The landing skids of a 28 kg spraying drone end in straight 20 mm tubes under the frame, and this piece joins each end to the frame. Take the tube's axis as datum, with x along it. The frame's flat underside is 14 mm above the axis. Behind that 2 mm plate are M4 threads 10 mm deep at x = ±35 mm, 25 mm to each side. The tube has a level 4.1 mm cross hole at x = 0. In a landing at three times full weight the foot pushes up with 206 N, at up to 120 mm from x = 0 along the tube and up to 129 mm to one side. The joint sees mud, water and pesticide. Yearly need: 2,000.

One section serves along the whole length of the piece, so I extrude it in 6063, saw it to length and drill it. It is a round socket under a flat flange.

The flange is 60 mm wide and the piece 82 mm long, to reach all four threads. Twist decides its thickness. The foot stands 99 mm outside the flange's edge and tips the piece about it with 206 × 0.099 = 20.4 N·m. The two screws on the other side, 55 mm from that edge, pull 371 N, so the edge presses on the frame with 371 + 206 = 577 N. It lies 24 mm out from the socket, which bends the flange with 13.8 N·m. At 3.5 mm thick and 82 mm long it sees about 82 MPa, which 6063-T6 bears.

The bore is 20.3 mm, leaving 0.15 mm all round for adhesive. The socket is 24.4 mm outside, a wall of about 2 mm. A 3.98 mm cross hole grips a 4 mm dowel, which holds the tube against turning and pulling out if the bond ever fails. The flange's screw holes are 4.5 mm.

The model, in CadQuery:

```python
"""Skid shoe. Bonded and pinned on the skid's end; its screws go through the frame's 2 mm plate into the M4 threads behind it, in the two clamps that hold an arm and take the landing."""

import cadquery as cq

SIDES = (1, -1)
CLEAR = {3: 3.4, 4: 4.5, 5: 5.5}
ARM_Z = 338
PLATE = 2
CLAMP_T = 12
CLAMP_W = 60
CLAMP_H = 48
CLAMP_XS = (115, 185)
CLAMP_SCREW_Y = 25
LOWER_TOP = ARM_Z - CLAMP_H / 2
LOWER_Z = LOWER_TOP - PLATE
DOWEL_D = 4
PIN_PRESS = 0.02
SKID_TOP_Z = 298
SHOE_X, SHOE_L = sum(CLAMP_XS) / 2, CLAMP_XS[1] - CLAMP_XS[0] + CLAMP_T
SHOE_BORE = 20.3
SHOE_D = 24.4
SHOE_FLANGE_T = 3.5
SHOE_FILLET = 1
SHOE_TOP = LOWER_Z - SKID_TOP_Z
SHOE_HOLES = [(x - SHOE_X, side * CLAMP_SCREW_Y) for x in CLAMP_XS for side in SIDES]


def skid_shoe_body():
    flange_z = SHOE_TOP - SHOE_FLANGE_T
    flange = (
        cq.Workplane("YZ")
        .center(0, SHOE_TOP - SHOE_FLANGE_T / 2)
        .rect(CLAMP_W, SHOE_FLANGE_T)
        .extrude(SHOE_L / 2, both=True)
        .edges("|X")
        .fillet(SHOE_FILLET)
    )
    tube = cq.Workplane("YZ").circle(SHOE_D / 2).extrude(SHOE_L / 2, both=True)
    bore = cq.Workplane("YZ").circle(SHOE_BORE / 2).extrude(SHOE_L / 2, both=True)
    return (
        flange.union(tube)
        .edges("|X")
        .edges(
            cq.selectors.BoxSelector(
                (-SHOE_L, -SHOE_D / 2, flange_z - 0.01),
                (SHOE_L, SHOE_D / 2, flange_z + 0.01),
            )
        )
        .fillet(SHOE_FILLET)
        .cut(bore)
    )


shoe = (
    skid_shoe_body()
    .copyWorkplane(cq.Workplane("XY", origin=(0, 0, SHOE_TOP)))
    .pushPoints(SHOE_HOLES)
    .hole(CLEAR[4])
    .copyWorkplane(cq.Workplane("XZ", origin=(0, -CLAMP_W / 2, 0)))
    .pushPoints([(0, 0)])
    .hole(DOWEL_D - PIN_PRESS)
)

result = shoe
```
